Behind the front plate of a pump controller, something must join the plate to the case and tie walls and cover together.

Datum: x from the centre line, y back from the front, z up from the bench.
- Front plate's back: y 2.56, with M3 studs at x ±90, z 24 and 68; (-90, 110); (90, 95).
- Walls' inner faces: x ±98.79. Screws M3 enter at y 8.2, z 32 and 102.
- Cover's underside: z 120.79. Screws M3 enter at x ±74, y 8.2.
- Floor: z 13.21; its left edge flange rises to 21.4. The walls' top flanges reach in to x ±88.
- Keep clear for parts reaching forward: x ±83, z 20 to 75.5; display x -12 to 82, z 81 to 109; its standoffs at (-19 and 89, 80.5 and 109.5).
- Pulling the unit from its rack loads the plate with up to 108 N.
- 1,500 a year.

The load is small: 108 N over six studs is 18 N each. What matters is reaching four neighbours without blocking the panel, so I make a folded picture frame from 1.21 mm DC01 steel, punched and zinc-plated.

Two side flanges and one top flange, each 12 mm deep, carry drawn M3 collars for the wall and cover screws. The side flanges start at z 24.4, 3 mm above the floor's edge flange. The top one ends at x ±85, 3 mm short of the walls' flanges. There is no flange at the floor.

The lower window is 168 x 56 mm and runs into the display's window above it. On the right, the display's standoffs stand at x 89, where the border should be. I cut two pockets out to x 92 for them and leave the steel between, z 86 to 104, for the stud at z 95.

The part in build123d (millimetres):

```python
"""Front frame, drawn flat: x runs from the centre line towards the brief's -x, y up from the bench, z back from the front plate's back."""

from build123d import *

T, BEND_R = 1.21, 1
BEND = T + BEND_R
FLANGE, LOW_FLANGE, SCREW_EDGE = 12, 9.4, 5.6
RELIEF_W, RELIEF_DEPTH, SCREW_RELIEF = 2, 0.8, 10
M3 = 3
M3_CLEAR = 3.4
COLLAR_H = 1.1
FOOT_H = 12
PLATE_T = 2.28
FILM = 0.28
SIDE = 100
CASE_H = 110
BOTTOM = FOOT_H
TOP = FOOT_H + CASE_H
FRONT, INNER, DECK, LID = FILM + PLATE_T, SIDE - T, BOTTOM + T, TOP - T
SEAM = 0.3
PLATE_STUDS = [(-90, 24), (90, 24), (-90, 68), (90, 68), (-90, 110), (90, 95)]
FRAME_WINDOWS = [((-84, 84), (20, 76)), ((-24, 84), (76, 114)), ((84, 92), (76, 86)), ((84, 92), (104, 114))]
UP = (0, 0, 1)
LEFT = (-1, 0, 0)
RIGHT = (1, 0, 0)
FORE = (0, -1, 0)
AFT = (0, 1, 0)
CUT = Mode.SUBTRACT


def seat(x, y, z, way):
    """A place whose z points this way; on an upright face its y points up."""
    return Plane((x, y, z), RIGHT if way[2] else Vector(UP).cross(Vector(way)), way).location


def on_top(points):
    return [seat(x, y, TOP, UP) for x, y in points]


FRAME = seat(0, FRONT, 0, AFT)
PLATE = seat(0, FRONT, 0, FORE)
FRONT_ROW = FRONT + SCREW_EDGE
FRAME_SCREWS_Z = (32, 102)
COVER_FRAME = on_top((x, FRONT_ROW) for x in (-74, 74))
WALL_FRAME = [seat(-SIDE, FRONT_ROW, z, LEFT) for z in FRAME_SCREWS_Z]
CHASSIS_FRAME = [seat(SIDE, FRONT_ROW, z, RIGHT) for z in FRAME_SCREWS_Z]


def span(size):
    return size if isinstance(size, tuple) else (-size / 2, size / 2)


def block(x, y, z, mode=Mode.ADD):
    """A box; each size is a pair of limits, or a width about the origin."""
    limits = [span(size) for size in (x, y, z)]
    with Locations(tuple(sum(ends) / 2 for ends in limits)):
        Box(*(abs(b - a) for a, b in limits), mode=mode)


def rounds(d, z, points=((0, 0),), mode=Mode.ADD):
    """Cylinders along z, between two heights."""
    with Locations(*[(x, y, min(z)) for x, y in points]):
        Cylinder(d / 2, max(z) - min(z), align=(Align.CENTER, Align.CENTER, Align.MIN), mode=mode)


def local(place, seats):
    return [place.inverse() * one for one in seats]


def collars(seats, depth=T):
    """Drawn and tapped collars in the sheet whose face lies this deep under the screws' seats."""
    with Locations(*seats):
        rounds(M3 + T, (-depth - T - COLLAR_H, -depth - T))
        rounds(M3, (-depth - T - COLLAR_H, -depth), mode=CUT)


def flange(start, end, height, screws=(), up=UP):
    """A square fold along the outer corner from start to end, with the sheet on its left; it is relieved at its ends and at each screw."""
    along = Vector(end) - Vector(start)
    plane, length = Plane(start, along, up), along.length
    with Locations(plane):
        block((0, length), (-BEND, BEND), (0, T), CUT)
        for ends in (-RELIEF_W, 0), (length, length + RELIEF_W):
            block(ends, (-BEND, BEND + RELIEF_DEPTH), (0, T), CUT)
    with BuildSketch(Plane(start, plane.y_dir, plane.x_dir)) as section:
        with BuildLine():
            Polyline((0, BEND), (0, height), (T, height), (T, BEND))
            CenterArc((BEND, BEND), BEND_R, 180, 90)
            Line((BEND, T), (BEND, 0))
            CenterArc((BEND, BEND), BEND, 180, 90)
        make_face()
    extrude(section.sketch, length, plane.x_dir)
    for screw in screws:
        collars([screw])
        with Locations(plane.location * Pos(plane.to_local_coords(screw.position).X, 0)):
            block(SCREW_RELIEF, (0, BEND), (0, BEND), CUT)


low, high, top = BOTTOM + LOW_FLANGE + 3, LID - 6, SIDE - FLANGE - 3
with BuildPart() as frame:
    block(2 * (INNER - BEND), (DECK + SEAM, LID - BEND), (0, T))
    flange((INNER, low), (INNER, high), FLANGE, local(FRAME, WALL_FRAME))
    flange((-INNER, high), (-INNER, low), FLANGE, local(FRAME, CHASSIS_FRAME))
    flange((top, LID), (-top, LID), FLANGE, local(FRAME, COVER_FRAME))
    with Locations(FRAME.inverse() * PLATE):
        for x, z in FRAME_WINDOWS:
            block(x, z, (-T, 0), CUT)
        rounds(M3_CLEAR, (-T, 0), PLATE_STUDS, CUT)

result = frame.part
```
